- Function: middle gear of a three-stage drive for one wheel of a 3 kg floor robot. It passes torque from the first gear to the gear on the wheel's axle.
- Heights are from the gear case's mounting plane, along the gear's axis.
- It turns on a fixed steel pin, 2 mm in diameter, between a boss at 5.5 mm and the lid at 15.6 mm.
- First gear: acetal pinion, module 0.6, 12 teeth, shift +0.3, teeth from 5.2 to 10.4 mm, centre distance 16.8 mm.
- Axle gear: acetal, module 0.8, 44 teeth, shift -0.3, teeth from 10.2 to 15.2 mm, centre distance 22.4 mm.
- Peak torque at the axle 0.6 N m, rated 0.15 N m. This gear turns at about 320 rpm.
- Greased, closed case. Quiet running matters.
- 200,000 a year.

The centre distances settle the teeth: 44 of module 0.6 against the first gear, 12 of module 0.8 against the axle gear. I mould both in one piece, so no joint has to carry the torque. The shift of +0.3 keeps the 12 teeth from being undercut.

At peak the small teeth carry 0.6 N m / 17.6 mm = 34 N. Over the mate's 5 mm width, with a form factor of about 0.3, that is 34/(5 x 0.8 x 0.3) = 28 MPa, and a quarter of it at the rated torque. Nylon takes this if the tooth roots are rounded; a sharp corner there is where a nylon tooth cracks first. So the roots have radii of 0.2 mm on the small teeth and 0.15 mm on the large ones; the tip clearances are just as big, so the mates still clear. Nylon also runs better against the acetal of both mates than acetal on acetal would.

The large wheel is 3.7 mm wide, with a 1.8 mm web and a 1.4 mm rim under the teeth, so rim and web cool alike. A plain hub would be solid for 5.2 mm from the bore outward, cool last and could pull the wheel out of round. So it has a ring-shaped recess in its underside, 5.2 mm inside and 8.8 mm outside diameter and 2 mm deep, which leaves 1.5 mm round the bore and 1.8 mm outside the recess. Above the recess the hub is still solid for 5.2 mm from the bore outward, over the 1.7 mm up to the small teeth, and these need the 3 mm between the bore and their roots behind them. That part still cools last and can still pull on the wheel a little, but it starts 0.2 mm above the web, which meets only the thin wall outside the recess. The bore is 2.12 mm. At 9.7 mm long, the gear has 0.4 mm of end play.

The part in CadQuery (millimetres):

```python
"""Second gear. z = 0 is the large wheel's underside, 5.7 mm above the gear case's mounting plane; the small teeth are on top."""

import math
import cadquery as cq

SECOND_WHEEL = (0.6, 44, -0.3)
SECOND_PINION = (0.8, 12, 0.3)
BACKLASH = 0.09  # of the module, off each gear's teeth
PIN_D = 2
PIN_PLAY = 0.12
LAYER_B = (5.7, 9.4)
ARM_DEPTH = 15.6
RECESS = (2.6, 4.4, 2)  # inner and outer radius and depth, in the hub's underside


def polar(radius, angle):
    return radius * math.cos(math.radians(angle)), radius * math.sin(math.radians(angle))


def tip_r(gear):
    return gear[0] * (gear[1] / 2 + 1 + gear[2])


def teeth(gear, z0, z1):
    """Involute spur teeth of 20 degrees, with one tooth on +x."""
    module, count, shift = gear
    pressure = math.radians(20)
    base, root, tip = module * count / 2 * math.cos(pressure), module * (count / 2 - 1.25 + shift), tip_r(gear)
    at_base = (math.pi / 2 + 2 * shift * math.tan(pressure) - BACKLASH) / count + math.tan(pressure) - pressure

    def flank(r, side, turn, off=0):
        """A point on a tooth's flank, or off it in the gap."""
        roll = math.acos(min(base / r, 1))
        return polar(r, turn + side * math.degrees(at_base - math.tan(roll) + roll + off / r))

    rounding = module / 4  # radius at the roots, as big as the tip clearance
    foot, bend = root + rounding, 0.29 * rounding
    low = max(base, foot)
    profile = cq.Workplane("XY", origin=(0, 0, z0)).moveTo(*flank(root, -1, 0, rounding))
    for k in range(count):
        turn = 360 * k / count
        if k > 0:
            profile = profile.lineTo(*flank(root, -1, turn, rounding))
        profile = profile.threePointArc(flank(root + bend, -1, turn, bend), flank(foot, -1, turn))
        if low > foot:
            profile = profile.lineTo(*flank(low, -1, turn))
        profile = (
            profile.threePointArc(flank((low + tip) / 2, -1, turn), flank(tip, -1, turn))
            .lineTo(*flank(tip, 1, turn))
            .threePointArc(flank((low + tip) / 2, 1, turn), flank(low, 1, turn))
        )
        if low > foot:
            profile = profile.lineTo(*flank(foot, 1, turn))
        profile = profile.threePointArc(flank(root + bend, 1, turn, bend), flank(root, 1, turn, rounding))
    return profile.close().extrude(z1 - z0)


def turned(*profile):
    """Revolves an outline of (radius, height) about z."""
    return cq.Workplane("XZ").polyline(profile).close().revolve(360, (0, 0, 0), (0, 1, 0))


def webbed(gear, width, hub_r, web=1.8):
    """A wheel with a rim, a thin web on its underside and a hub."""
    rim = tip_r(gear) - 2.25 * gear[0] - 1.4
    return teeth(gear, 0, width).cut(
        turned((hub_r, web), (rim, web), (rim + 0.1, width), (hub_r - 0.1, width))
    )


wheel = SECOND_WHEEL
width = LAYER_B[1] - LAYER_B[0]
small = SECOND_PINION
height = ARM_DEPTH - 0.2 - LAYER_B[0]
inner, outer, deep = RECESS

result = (
    webbed(wheel, width, tip_r(small) + 0.4)
    .union(teeth(small, width, height))
    .cut(cq.Workplane("XY").circle((PIN_D + PIN_PLAY) / 2).extrude(height))
    .cut(turned((inner, 0), (outer, 0), (outer - 0.02, deep), (inner + 0.02, deep)))  # keeps the hub's walls about as thin as the web
)
```
